We need the shaft that carries and drives a roll of film, open at the front so that the roll slides on. 12 a year.

y = 0 is the front face of its bearing carriage; minus is toward the operator. Cores have a 76.2 bore and lie at y -335 to -135. A full roll weighs 50 kg, centred at y -235. The core is gripped by three bought flat air tubes, 20 x 6 x 275, each with a stem 6 across and 3.5 long, 38 from its front end. Each tube lifts a T-shaped strip, 19.6 wide at its base and 11.6 at its neck. Air comes through an M12 valve in the front end. The valve also clamps on a cap that keeps the tubes and strips from sliding out forward.

Bearings: 35 x 62 x 14 at y 1.9 to 15.9, and 30 x 62 x 16 at y 170 to 186, clamped by a self-locking KM6 nut. Behind them a gearbox with a 25 mm hollow shaft, clamped by a shrink disc, ends at y 322. Motor torque peaks at 90 N m.

Stiffness and good bearing seats point to C45, turned in one long piece and chromed against wear from the cores.

The body is 74 across, which leaves 2.2 mm for sliding a core on. Three T-slots at 120° take the tubes. They are 20 wide under lips 4.5 thick at the mouth and 3.6 at the root, with a 12 mouth, so the strips can rise but not escape. The slots leave a solid core 44 across. Behind them the shaft drops to 42, so the cutter runs out freely; a separate collar can close the slot ends.

A 6 mm bore from the valve meets three cross drillings at the tube stems.

The roll's 500 N acts 244 mm ahead of the front bearing: 122 N m, or 32 N/mm² at the 34 mm relief. Peak torque gives 29 N/mm² in the 25 mm tail. Apart from the reliefs, the diameters step down from the front bearing back, so both bearings and the nut go on from the rear.

The part in build123d (millimetres):

```python
"""Air shaft. Three tubes in T-slots swell and press the strips into the core.

The carriage's front face, y = 0 in the brief, lies at y = 515 here.
"""

from build123d import *

WALL, WALL_T = 465, 25  # front face and thickness of the wall between the roll and the carriage
BACK = WALL + WALL_T
FACE = 200
JOURNAL = 30
RING_W = 16
NOSE_JOURNAL, NOSE_SHOULDER, NOSE_RING_W = 35, 41, 14  # the front bearing, 6007
TIGHT = 0.06
SHAFT_FIT = 0.01
END_FLOAT = 0.1
FINE, RELIEF = 1.5, 4  # pitch of the fine threads, and the width of the groove in which a thread ends
SHAFT_D = 74
CORE_BORE = 76.2
SHAFT_0, SHAFT_1, STRIP_1, BLADDER_R = 125, 430, 400, (22, 28)
CARRIAGE_0 = BACK + 25
CARRIAGE_1 = CARRIAGE_0 + FACE
WINDER_NUT = CARRIAGE_1 - 14
NECK_D = 42
SLOT_ANGLES = (0, 120, 240)
STEM_Y, STEM_D, STEM_L = SHAFT_0 + 38, 6, 3.5  # the stem of a bladder
X = Vector(1, 0, 0)
Y = Vector(0, 1, 0)
CUT, CENTRE = Mode.SUBTRACT, [(0, 0)]


def discs(spots, d):
    with BuildSketch(mode=Mode.PRIVATE) as sketch:
        with Locations(*spots):
            Circle(d / 2)
    return sketch.sketch


def outline(corners):
    """A polygon through (u, v), or (u, v, radius) where the corner is round."""
    points = [corner[:2] for corner in corners]
    if sum(a[0] * b[1] - a[1] * b[0] for a, b in zip(points, points[1:] + points[:1])) < 0:
        points.reverse()
    with BuildSketch(mode=Mode.PRIVATE) as sketch:
        Polygon(*points, align=None)
        for u, v, radius in (corner for corner in corners if len(corner) == 3):
            fillet(sketch.vertices().sort_by_distance((u, v, 0))[0], radius)
    return sketch.sketch


def across(axis):
    return Plane.YZ if axis == X else Plane.XZ if axis == Y else Plane.XY


def prism(axis, sketch, start, end, mode=Mode.ADD):
    """Extrudes a sketch along an axis."""
    extrude(sketch.moved(Pos(axis * min(start, end)) * across(axis).location), abs(end - start), dir=axis, mode=mode)


def holes(axis, spots, d, start, end):
    prism(axis, discs(spots, d), start, end, CUT)


def turned(axis, corners, mode=Mode.ADD):
    """Revolves the half section (diameter, station) or (diameter, station, radius) about an axis."""
    radial = Y if axis == X else X
    section = outline([(d / 2, *rest) for d, *rest in corners])
    revolve(section.moved(Plane((0, 0, 0), radial, radial.cross(axis)).location), Axis((0, 0, 0), axis), mode=mode)


def stepped(axis, start, steps, edge=0.5):
    """A shaft from start through rising steps of (diameter, end), chamfered at both ends."""
    corners, at = [], start
    for d, end in steps:
        corners += [(d, at), (d, end)]
        at = end
    first, last = steps[0][0], steps[-1][0]
    turned(axis, [(0, start), (first - 2 * edge, start), (first, start + edge), *corners[1:-1], (last, at - edge), (last - 2 * edge, at), (0, at)])


def relief(d, end, pitch=FINE):
    """The step of a shaft in which its thread runs out."""
    return round(d - 1.5 * pitch, 1), end


def nut_seat(nut):
    """The steps of a journal whose bearing or gear is held by a lock nut at that station: KM 6 thread."""
    return [(JOURNAL + SHAFT_FIT, nut - RELIEF + 1), relief(JOURNAL, nut + 1), (JOURNAL, nut + 11)]


def spindle_seats(front, rear):
    """The steps of a shaft in a housing with those ends. The lock nut clamps the rear inner ring against the last, so no ball carries its force."""
    seat = front + RING_W - END_FLOAT
    return [(NOSE_SHOULDER, seat - NOSE_RING_W), (NOSE_JOURNAL + SHAFT_FIT, seat), (NOSE_JOURNAL - 1, seat + 3), (NOSE_JOURNAL - 0.1, rear - RING_W)]


def strip_section(play, low, reserve=0):
    """A T whose shoulders stay under the lips of its slot."""
    shoulder = SHAFT_D / 2 - 5 - reserve
    half = [(10 - play, low), (10 - play, shoulder), (6 - play, shoulder), (6 - play, CORE_BORE / 2 + 1)]
    return outline(half + [(-u, v) for u, v in half[::-1]])


with BuildPart() as shaft:
    stepped(Y, SHAFT_0, [(SHAFT_D, STRIP_1), (NECK_D + TIGHT, SHAFT_1), *spindle_seats(CARRIAGE_0, WINDER_NUT),
                         *nut_seat(WINDER_NUT), (25, CARRIAGE_1 + 125)])
    holes(Y, CENTRE, 12, SHAFT_0, SHAFT_0 + 24)
    holes(Y, CENTRE, 6, SHAFT_0, SHAFT_0 + 45)
    for angle in SLOT_ANGLES:
        prism(Y, strip_section(0, BLADDER_R[0]).rotate(Axis.Z, angle), SHAFT_0, STRIP_1, CUT)
        with Locations(Pos(0, STEM_Y, 0) * Rot(0, angle, 0)):
            Cylinder(1.5, BLADDER_R[0], align=(Align.CENTER, Align.CENTER, Align.MIN), mode=CUT)
            with Locations((0, 0, BLADDER_R[0] - STEM_L - 1)):
                Cylinder(STEM_D / 2, STEM_L + 2, align=(Align.CENTER, Align.CENTER, Align.MIN), mode=CUT)
                Cone(0, STEM_D / 2, 0.3 * STEM_D, align=(Align.CENTER, Align.CENTER, Align.MAX), mode=CUT)

result = shaft.part
```
